The moving body of a ball-screw axis joins guides, nut and load table. Datum: its own centre along the stroke (x) and across (y), and the axis's back (z).

- Four guide blocks, tops at z 21, centred at x ±44, y ±26; M3 threads on 15 x 20 mm.
- Screw: 16 mm, at z 30. The nut's flange, 48 x 40 mm, fills x 10 to 20.
- Nut block: x -25 to 10, 50 mm wide, top at z 48 under a 0.5 mm shim; M4 threads at x -20 and -10, 4 mm dowels at x -1, all at y ±20.
- A fixed U-shaped cover, 95 mm wide outside and 92 inside, spans z 33 to 57 with its underside at 55.5. The table lies above it at z 58; its six M4 screws stand at x -60, 0 and 60 and its two 4 mm dowels at x -30, all at y ±53.5.
- At a stroke's end a sensor eye is at x 72.5, y 51, z 25; it must trip 3.5 mm later. The end block's buffer, its face then at x 68 and z 49, must stop the body 6 mm on; the block itself begins at x 71.
- Peak thrust 1,300 N.

The load sits above a fixed cover and the guides below it, so the section is a central body inside the cover with two arms that pass under its edges and rise as wings. Body top at 54.5 mm and arm top at 32 mm each leave 1 mm to the sheet.

Length follows from the sensors: 138 mm puts the edge 3.5 mm short of the eye at the stroke's end. Notches 7 mm deep let the wings run past the end blocks while the body meets the buffer.

A pocket takes the nut block and leaves a 6 mm roof. The thrust passes through two 4 mm dowels, at 52 MPa in shear and about 30 MPa against the roof; the screws only clamp. A 20 mm tunnel clears the screw.

I mill it from 6061. The seats for guide blocks and nut block are cut in one set-up, because their height difference decides how the nut lies on the screw.

The part in build123d (millimetres):

```python
"""Carriage."""

import math
from collections import namedtuple
from build123d import *

NX = (-1, 0, 0)
DOWN = (0, 0, -1)
HANGING = (Align.CENTER, Align.CENTER, Align.MAX)
PITCH = {3: 0.5, 4: 0.7, 5: 0.8, 6: 1, 8: 1.25, 10: 1.5, 16: 2}
TAP_DRILL = {3: 2.5, 4: 3.3, 5: 4.2, 6: 5, 8: 6.8, 10: 8.5, 16: 14}
CLEARANCE = {3: 3.4, 4: 4.5, 5: 5.5, 6: 6.6, 8: 9, 10: 11}
COUNTERBORE = {3: 6, 4: 8, 5: 9.5, 6: 11, 8: 14}
LEAD_IN, DOWEL_GRIP, DOWEL_PLAY = 0.4, 0.02, 0.03
Holes = namedtuple("Holes", "at way d depth tap thread seat_d seat fit through", defaults=(0, 0, 0, 0, False, False))


def clearance(at, way, size, depth, seat=0):
    return Holes(at, way, CLEARANCE[size], depth, seat_d=COUNTERBORE[size] if seat else 0, seat=seat, through=True)


def tapped(at, way, size, length, through=False):
    return Holes(at, way, TAP_DRILL[size], length if through else length + 3 * PITCH[size], size, length, through=through)


def reamed(at, way, d, depth, through=False):
    return Holes(at, way, d, depth, fit=True, through=through)


def pressed(at, way, d, depth, through=False):
    """Reamed under size, so that the dowel stays in this piece."""
    return reamed(at, way, d - DOWEL_GRIP, depth, through)


def slipped(at, way, d, depth, through=False):
    """Reamed over size, so that this piece goes over its dowel by hand."""
    return reamed(at, way, d + DOWEL_PLAY, depth, through)


def grid(xs, ys, zs):
    return [(x, y, z) for x in xs for y in ys for z in zs]


def pair(half, middle=0):
    return [middle - half, middle + half]


def mirrored(half):
    """A symmetric outline from its right half."""
    return half + [(-a, b) for a, b in reversed(half)]


SCREW_Z = 30
BUFFER_L = 8
BUFFER_SUNK = 5
CARRIAGE_L = 138
CARRIAGE_W = 118
OVERRUN = 6
END_GAP = 2
NOTCH_W = 97
NOTCH_L = OVERRUN + BUFFER_L - BUFFER_SUNK - END_GAP
CARRIAGE_UNDER, HUMP_W, HUMP_TOP, TUNNEL_W, TUNNEL_TOP = 21, 82, 54.5, 20, 39
ARM_UNDER = 26
ARM_TOP = 32
WING_T = 10
WING_TOP = 58
WING_SLOT_L, WING_SLOT_W, WING_SLOT_DEPTH, WING_SLOT_Z = 116, 5, 2, 42
RAIL_Y = 26
BLOCK_X = 44
NUT_D = 28
NUT_PCD = 38
NUT_BLOCK_L = 35
NUT_BLOCK_TOP = 48
NUT_FACE = 10
SHIM_T = 0.5  # picked from 0.3 to 0.7, so that the nut lies on the line of the screw's bearings
NUT_SCREWS = [(NUT_PCD / 2 * math.cos(math.radians(a)), NUT_PCD / 2 * math.sin(math.radians(a))) for a in (-45, 0, 45, 135, 180, 225)]
NUT_BLOCK_HOLES = dict(
    nut=reamed([(NUT_FACE, 0, SCREW_Z)], NX, NUT_D, NUT_BLOCK_L, True),
    flange=tapped([(NUT_FACE, y, SCREW_Z + z) for y, z in NUT_SCREWS], NX, 5, 12),
    top=tapped(grid([-20, -10], pair(20), [NUT_BLOCK_TOP]), DOWN, 4, 10),
    dowels=pressed(grid([-1], pair(20), [NUT_BLOCK_TOP]), DOWN, 4, 6))  # they carry the thrust
WING_Y = pair((CARRIAGE_W - WING_T) / 2 - 0.5)
BLOCK_SCREWS = [(x, y) for x in pair(7.5) for y in pair(10)]
CARRIAGE_HOLES = dict(
    blocks=clearance([(x + a, y + b, z) for x, y, z in grid(pair(BLOCK_X), pair(RAIL_Y), [HUMP_TOP]) for a, b in BLOCK_SCREWS], DOWN, 3, HUMP_TOP - CARRIAGE_UNDER, 11.5),
    nut_block=clearance([(x, y, HUMP_TOP) for x, y, _ in NUT_BLOCK_HOLES["top"].at], DOWN, 4, HUMP_TOP - NUT_BLOCK_TOP, 2.5),
    nut_dowels=slipped([(x, y, HUMP_TOP) for x, y, _ in NUT_BLOCK_HOLES["dowels"].at], DOWN, 4, HUMP_TOP - NUT_BLOCK_TOP, True),
    table=tapped(grid([-60, 0, 60], WING_Y, [WING_TOP]), DOWN, 4, 10),
    dowels=pressed(grid([-30], WING_Y, [WING_TOP]), DOWN, 4, 6))


def drill(table):
    """Cuts a table of holes into the part being built."""
    for h in table.values() if isinstance(table, dict) else table:
        with Locations(*[Plane(p, z_dir=-Vector(h.way)) for p in h.at]):
            if h.seat:
                CounterBoreHole(h.d / 2, h.seat_d / 2, h.seat, h.depth)
            else:
                Cylinder(h.d / 2, h.depth, align=HANGING, mode=Mode.SUBTRACT)
            if h.tap:
                Cylinder(h.tap / 2, h.thread, align=HANGING, mode=Mode.SUBTRACT)
            if h.fit:
                Cone(h.d / 2, h.d / 2 + LEAD_IN, LEAD_IN, align=HANGING, mode=Mode.SUBTRACT)


def outline(points, plane=Plane.XY, rounds=()):
    """A closed outline on a plane; rounds: (corner points, radius)."""
    with BuildSketch() as sketch:
        with BuildLine():
            Polyline(*points, close=True)
        make_face()
        for corners, radius in rounds:
            fillet([v for v in sketch.vertices() if any(math.dist((abs(v.X), v.Y), c) < 0.01 for c in corners)], radius)
    return plane * sketch.sketch


hump, wing = HUMP_W / 2, CARRIAGE_W / 2
half = [(TUNNEL_W / 2, TUNNEL_TOP), (TUNNEL_W / 2, CARRIAGE_UNDER), (hump, CARRIAGE_UNDER), (hump, ARM_UNDER), (wing, ARM_UNDER),
        (wing, WING_TOP), (wing - WING_T, WING_TOP), (wing - WING_T, ARM_TOP), (hump, ARM_TOP), (hump, HUMP_TOP)]
with BuildPart() as carriage:
    extrude(outline(mirrored(half), Plane.YZ), CARRIAGE_L / 2, both=True)
    with BuildSketch():  # pocket for the nut block
        RectangleRounded(60, 58, 7)
    extrude(amount=NUT_BLOCK_TOP + SHIM_T, mode=Mode.SUBTRACT)
    with BuildSketch():  # window for the nut's flange, and notches that overrun the end blocks
        with Locations((NUT_FACE + 6, 0)):
            RectangleRounded(24, 40, 7)
        with Locations(*[(x, 0) for x in pair(CARRIAGE_L / 2 - NOTCH_L + 10)]):
            RectangleRounded(20, NOTCH_W, 6.5)
    extrude(amount=HUMP_TOP, mode=Mode.SUBTRACT)
    with BuildSketch(Plane.XZ.offset(wing), Plane.XZ.offset(-wing)):
        with Locations((0, WING_SLOT_Z)):
            SlotOverall(WING_SLOT_L, WING_SLOT_W)
    extrude(amount=WING_SLOT_DEPTH, both=True, mode=Mode.SUBTRACT)
    drill(CARRIAGE_HOLES)

result = carriage.part
```
